Users of a disinfectant tank need to see from outside how much is left, through an upright opening 21 mm wide and 119 mm high with fully rounded ends. The ABS wall around it is 3.5 mm thick and flat on both faces; measured from the opening's centre, the tank's floor lies 65 mm below and the full level 71 mm above. The part stays wet with diluted disinfectant, must never leak, and should look flush from outside; 1,000 a year.

The pane goes in from inside, so that the liquid presses its flange against the wall. The pressure is low: 130 mm of liquid over the opening's lower end is 1.3 kPa. The flange is 29 x 127 mm and overlaps the opening by 4 mm all round, which gives the cement its width.

A raised centre of 20.5 x 118.5 mm fills the opening and ends level with the tank's outer face, with about 0.25 mm of play a side. It would be 5.5 mm thick with the flange, so a recess from behind leaves a 2.5 mm pane. All sections are then 2 to 2.5 mm and cool evenly. The acrylic shrinks onto the recess's core, 3 mm deep: with straight walls and a sharp inner corner it could scuff or crack as it is pushed off. These walls therefore have 1 degree of draft, which narrows the recess by 0.05 mm a side toward the pane, and the corner has a radius of 0.5 mm.

The part is moulded in smoke-tinted acrylic, with its gate on the flange's edge, out of sight. The last 12 mm below full lie above the opening and cannot be seen.

CAD program (CadQuery, mm):

```python
"""Level window. A clear, smoke-tinted pane, cemented in from inside; the origin lies on the tank's outer face, at the opening's centre, with y up and z outward."""

import cadquery as cq

TANK_WALL = 3.5
LEVEL_WINDOW = (21, 119)
STEP_R = 0.5  # inside radius at the recess's floor


def level(z):
    return cq.Workplane("XY", origin=(0, 0, z))


w, h = LEVEL_WINDOW
pane = level(0).slot2D(h - 0.5, w - 0.5, 90).extrude(-TANK_WALL, taper=-1)
flange = level(-TANK_WALL).slot2D(h + 8, w + 8, 90).extrude(-2)
recess = level(-TANK_WALL - 2).slot2D(h - 5, w - 5, 90).extrude(3, taper=1)  # draft frees the mould's core

window = (
    pane.union(flange)
    .cut(recess)
    .edges(cq.selectors.BoxSelector((-w, -h, 0.9 - TANK_WALL), (w, h, 1.1 - TANK_WALL)))
    .fillet(STEP_R)
)

result = window
```
